- Drives the rotor gear of a toy quadcopter from a small brushed motor, 5 to 1.
- Motor shaft: 1.00 mm, knurled, standing 3.2 mm out of the motor's face. That face is the datum.
- Mating gear: nylon, 45 teeth, module 0.4, 20 degrees, profile shift -0.4, tip diameter 18.5 mm, root diameter 16.6 mm. Centre distance 10.8 mm; its teeth lie 0.6 to 2.4 mm from the datum.
- The gear swells in damp air.
- Room: a pocket 5.6 mm across, with a floor 3.1 mm from the datum. A 3.7 mm vent hole through the floor, in line with the shaft, clears the shaft's end.
- 0.94 mN m at peak, up to 44,000 rpm, in open air with some dust.
- 800,000 a year.

Five to one against 45 teeth means 9 teeth. So few would be badly undercut, so the profile is shifted out by 0.4 modules, matching the gear's shift inwards. The tip diameter comes to 4.6 mm, which leaves 0.5 mm in the pocket.

The load is small: 0.94 mN m at 1.8 mm is 0.52 N on the teeth. Speed and wear matter more, so it is acetal, which runs well against nylon. Moulding gives teeth and bore in one shot.

The root is cut 1.45 modules deep and rounded. That leaves 0.18 mm to the gear's tips, for swelling. There is still 0.89 mm of acetal between the root and the bore.

The bore is 0.98 mm, a light press on the knurl, chamfered at both ends. At 2.6 mm wide, set 0.2 mm off the motor, the pinion overlaps the gear by 0.4 mm on each side, so end play never costs tooth width.

The model, in CadQuery:

```python
"""Pinion. z = 0 is its end away from the motor, whose face lies at z = 2.8."""

import math
import cadquery as cq

MODULE = 0.4
PINION_TEETH = 9
PROFILE_SHIFT = 0.4
BACKLASH = 0.1
PINION_DEDENDUM = 1.45
PINION_W = 2.6
PINION_BORE = 0.98


def toothed(teeth, shift, addendum, dedendum):
    """An involute outline, 20 degrees, with a tooth on +x."""
    pitch, angle = MODULE * teeth / 2, math.radians(20)
    base, tip, root = pitch * math.cos(angle), pitch + MODULE * (addendum + shift), pitch - MODULE * (dedendum - shift)
    half = (MODULE * (math.pi / 2 + 2 * shift * math.tan(angle)) - BACKLASH / 2) / (2 * pitch) + math.tan(angle) - angle
    start, step = max(base, root), 2 * math.pi / teeth
    flank = [(r, half - math.tan(math.acos(base / r)) + math.acos(base / r)) for r in (start, (start + tip) / 2, tip)]
    (_, foot_angle), (middle, middle_angle), (_, tip_angle) = flank

    def at(r, a):
        return r * math.cos(a), r * math.sin(a)

    outline = cq.Workplane("XY").moveTo(*at(start, -foot_angle))
    for k in range(teeth):
        a = k * step
        outline = (
            outline
            .threePointArc(at(middle, a - middle_angle), at(tip, a - tip_angle))
            .lineTo(*at(tip, a + tip_angle))
            .threePointArc(at(middle, a + middle_angle), at(start, a + foot_angle))
            .threePointArc(at(min(root, start - 0.04), a + step / 2), at(start, a + step - foot_angle))
        )
    return outline.close()


pinion = (
    toothed(PINION_TEETH, PROFILE_SHIFT, 0.85, PINION_DEDENDUM)
    .extrude(PINION_W)
    .cut(cq.Workplane("XY").circle(PINION_BORE / 2).extrude(PINION_W))
)

# A 45 degree chamfer at each mouth of the bore
pinion = pinion.edges(
    cq.selectors.BoxSelector((-0.1, -0.1, -0.1), (0.1, 0.1, PINION_W + 0.1))
).chamfer(0.2)

result = pinion
```
